Sixty times a year, a bomb disposal robot needs a greased, closed case under its 10 mm aluminium deck for the worm drive that slews its arm. Measured from the arm's upright spindle and the deck's underside, the deck has a 96 mm bore with its lower 6 mm free, the wheel and clutch are 87.5 mm across, the spindle, bored 24 mm, ends 58 mm down, and its cables leave downward through an M20 x 1.5 gland; the worm lies along y at x = -53.2, 27 mm down, in two 30202 bearings 76 mm apart whose inner rings are pressed on in place, and its gearmotor (35 mm pilot, four M5 on a 40 mm square) sits at y = -54. The clutch slips at 290 N m, and room ends at x = -80 and 62, y = ±56 and 67 mm down.

The slewing torque has to reach the deck without the case creeping, so I place it by fits and leave only clamping to the screws. A 4 mm spigot centres it in the deck's bore. Two 8 mm dowels at x = -69 take the torque: 290 / 0.069 = 4.2 kN, or 42 MPa in each. Four long M5 screws pass up through the whole case into the deck.

I mill it from 6061-T6 plate. A 90 mm room leaves about 1.3 mm round the wheel. It stops at a 4 mm floor, 1 mm under the spindle's end, where the gland screws in.

The worm's two seats are bored in line from the motor's side, before the room cuts in between them. Behind the far seat a 28 mm bore runs out through the wall. It lets an anvil back the inner ring while the worm is pressed home, and a pressed end cover then keeps the grease in.

CAD program (OpenSCAD, mm):

```openscad
// Torso gear case. The spindle's axis is z; z = 0 is the deck's top, 10 mm above the underside from which the brief measures.

$fn = 96;
FINE = 192;  // facets of the column pilot and the wheel's chamber
eps = 0.01;

PITCH_5 = 0.8;
CLEAR_5 = 5.5;
LEAD_IN = 0.5;
BEARING_30202 = [15, 35, 11.75];
TIGHT = 0.02;
SEAT = 0.02;
SLIP = 0.03;
DECK_T = 10;
TORSO_GEARS = [3, 26, 28];

function lead_angle(gears) = asin(gears[0] / gears[2]);
function wheel_radius(gears) = gears[0] * gears[1] / 2 / cos(lead_angle(gears));
function centres(gears) = round(10 * (wheel_radius(gears) + gears[2] / 2)) / 10;

TORSO_WORM_HALF = 38;
END_COVER_30202 = [28, 4];  // bore and width; through this bore an anvil backs the far cone while the worm is pressed in
GEARMOTOR_SCREWS = [for (x = [-20, 20], y = [-20, 20]) [x, y, 0]];
COLUMN_PILOT = 96;
TORSO_WORM_Z = -37;
TORSO_CASE_X = [-78, 52];
TORSO_CASE_Y = 54;
TORSO_CASE_Z = -73;
TORSO_CASE_SCREWS = [[-27, -47, TORSO_CASE_Z], [-27, 47, TORSO_CASE_Z],
                     [46, -26, TORSO_CASE_Z], [46, 26, TORSO_CASE_Z]];
TORSO_CASE_PINS = [[-69, -20, 0], [-69, 20, 0]];  // they take the slewing torque
TORQUE_PIN = 8;

mouth = [-centres(TORSO_GEARS), -TORSO_CASE_Y, TORSO_WORM_Z];
cup = BEARING_30202[1];
cup_width = BEARING_30202[2];

// A box between limits, with its upright edges rounded.
module block(x0, x1, y0, y1, z0, z1, radius) {
    translate([0, 0, z0])
        linear_extrude(z1 - z0)
            offset(r = radius) offset(delta = -radius)
                translate([x0, y0]) square([x1 - x0, y1 - y0]);
}

// A boss with its top edge chamfered.
module boss(d, length) {
    rotate_extrude($fn = FINE)
        polygon([[0, -eps], [d / 2, -eps], [d / 2, length - LEAD_IN],
                 [d / 2 - LEAD_IN, length], [0, length]]);
}

module drill(d, depth) {
    translate([0, 0, -eps]) cylinder(d = d, h = depth + eps);
}

// A fitting bore with its lead-in.
module seat(d, depth) {
    drill(d, depth);
    translate([0, 0, -eps])
        cylinder(r1 = d / 2 + LEAD_IN + eps, r2 = d / 2, h = LEAD_IN + eps);
}

// A blind thread, with the tap drill's run-out under it.
module tap(m, pitch, depth) {
    drill(m - pitch, depth + 2 * pitch);
    drill(m, depth);
}

difference() {
    union() {
        block(TORSO_CASE_X[0], TORSO_CASE_X[1], -TORSO_CASE_Y, TORSO_CASE_Y, TORSO_CASE_Z, -DECK_T, 2);
        translate([0, 0, -DECK_T]) boss(COLUMN_PILOT - 0.05, 4);
    }

    rotate([180, 0, 0]) {
        drill(90, -TORSO_CASE_Z - 4, $fn = FINE);
        drill(20, -TORSO_CASE_Z + eps);
    }

    translate(mouth) rotate([-90, 0, 0]) {
        seat(cup + SLIP, TORSO_CASE_Y + TORSO_WORM_HALF);
        drill(cup - SEAT, TORSO_CASE_Y + TORSO_WORM_HALF + cup_width);
        for (p = GEARMOTOR_SCREWS) translate(p) tap(5, PITCH_5, 16);
    }
    translate(mouth + [0, 2 * TORSO_CASE_Y, 0]) rotate([90, 0, 0])
        seat(END_COVER_30202[0], TORSO_CASE_Y - TORSO_WORM_HALF);

    for (p = TORSO_CASE_SCREWS) translate(p) drill(CLEAR_5, -TORSO_CASE_Z);

    for (p = TORSO_CASE_PINS) translate(p) rotate([180, 0, 0]) {
        drill(TORQUE_PIN - 0.2, DECK_T + 12.5);
        drill(TORQUE_PIN - TIGHT, DECK_T + 10.5);
    }
}
```
